A 4.4 kg drone lands on four of these, and each must also guard a propeller that turns low above the ground. In the leg's own upright plane, with radius from the aircraft's axis and height from the ground in mm, the leg hangs from a flat seat at height 57 that reaches from radius 22 to 55.5, in a fork 10.3 wide, with upright M4 threads at radii 27 and 41. The propeller's axis is at radius 243, 5 degrees to one side; its disc is 254 across, with the blades' lowest edges at height 32 and their tips at 39. A level touchdown at 1 m/s must not bring leg and blades together. The ground is bare and stony, and 2,000 legs are made a year.

The leg has to be a spring, but one that stays below the blades. Glass-filled nylon, PA6-GF30, gives an estimated 85 N/mm at the foot. A quarter of the landing energy, 0.55 J, then bends the foot 3.6 mm with a force of 306 N.

The profile is flat, so it is routed from plate faced to 10 mm; a mould this long would be costly. From a root 22 mm deep the bar slopes down to a foot near radius 142, then runs out to radius 245 as the guard. Stress in the slope is 306 N x 70 mm / 595 mm³ = 36 MPa.

The guard's top is at height 17, 15 mm under the blades; the touchdown should use about 9 mm of that. Where the slope passes under the blade tips the gap is about 7 mm, but the leg moves less there. Bends are rounded to 12 mm. The two 4.5 mm bolt holes are drilled edgewise and leave 2.75 mm on each side.

The part in CadQuery (millimetres):

```python
"""Leg. Glass-filled, so that it springs but stays under the propeller: 85 N/mm at the foot, and the tip's 15 mm last to a level touchdown at 1.6 m/s."""

import cadquery as cq

PLATE_CORNER = 2
M4_CLEAR = 4.5
LEG_T = 10
LEG_FROM, LEG_TOP, LEG_UNDER = 22, 57, 35
LEG_SHOULDER, LEG_ARMPIT, LEG_KNEE, LEG_TIP = 71, 72, 142, 245
KNEE_H, FOOT_L, TIP_Z, TIP_H = 17, 6, 5, 12
LEG_BEND, LEG_END = 12, 5
LEG_BOLTS = (27, 41)


def leg_outline():
    """x is the radius and y the height: down from the hub to the foot at the knee, then out under the lower propeller."""
    points = [(LEG_FROM, LEG_UNDER), (LEG_ARMPIT, LEG_UNDER), (LEG_KNEE - FOOT_L / 2, 0), (LEG_KNEE + FOOT_L / 2, 0), (LEG_TIP, TIP_Z), (LEG_TIP, TIP_Z + TIP_H),
              (LEG_KNEE + 1, KNEE_H), (LEG_SHOULDER, LEG_TOP), (LEG_FROM, LEG_TOP)]
    return (
        cq.Sketch()
        .polygon(points + points[:1])
        .vertices("not(<X or >X)").fillet(LEG_BEND).reset()
        .vertices(">X").fillet(LEG_END).reset()
        .vertices("<X").fillet(PLATE_CORNER).reset()
    )


leg = (
    cq.Workplane("XY")
    .placeSketch(leg_outline())
    .extrude(LEG_T)
    .copyWorkplane(cq.Workplane("ZX", origin=(0, LEG_TOP, 0)))
    .pushPoints([(LEG_T / 2, r) for r in LEG_BOLTS])
    .hole(M4_CLEAR)
)

result = leg
```
